Two of these join each foot plate of a router bed to the side member above it.

- The member is a hollow section 200 mm wide, with outside corner radii of 15 mm. Its underside is 91 mm above the foot plate.
- The foot plate reaches from 128 mm inboard to 152 mm outboard of the member's centreline.
- The levelling foot pushes up 114 mm outboard of that centreline, midway between the two cheeks, with up to 10 kN.
- A spanner must reach the levelling foot from the side of the bed.
- The joints are permanent and are stress-relieved with the bed.

The bed needs twelve; 1,800 a year in all.

Each cheek takes 5 kN from a wide plate up into a narrower member, so it is a trapezium: 270 mm at the foot, 170 mm at the top and 91 mm high.

The top edge is as long as the flat of the member's underside, 200 less two 15 mm radii. A longer edge would leave a gap to weld across. The foot edge stops 5 mm short of the plate at each end.

The load acts 114 mm off the centreline, which makes 570 N m at the top edge. In 12.7 mm plate that gives 9 MPa of bending and 2 MPa of direct stress, so the thickness is generous and leaves a solid edge for welding. A flat S235 shape with no holes is laser-cut in one pass. Standing crosswise, the cheeks leave the outboard side open for the spanner.

The part in build123d (millimetres):

```python
"""Foot cheek. x runs outboard from the middle of the bed, with the member's centreline at x = 608; z = 0 is the top of the foot plate."""

from build123d import *

PLATE_13 = 12.7
BED_HALF = 708
MEMBER_W = 200
MEMBER_X = BED_HALF - MEMBER_W / 2
LOWER_Z = (130, 210)
FOOT_X = (480, 760)
FOOT_T = 25
FOOT_Z = 14


def both(half, middle=0):
    return (middle - half, middle + half)


height, top = LOWER_Z[0] - FOOT_Z - FOOT_T, both(MEMBER_W / 2 - 15, MEMBER_X)
with BuildPart() as piece:
    with BuildSketch(Plane.XZ):
        Polygon((FOOT_X[0] + 5, 0), (FOOT_X[1] - 5, 0), (top[1], height), (top[0], height), align=None)
    extrude(amount=PLATE_13 / 2, both=True)

result = piece.part
```
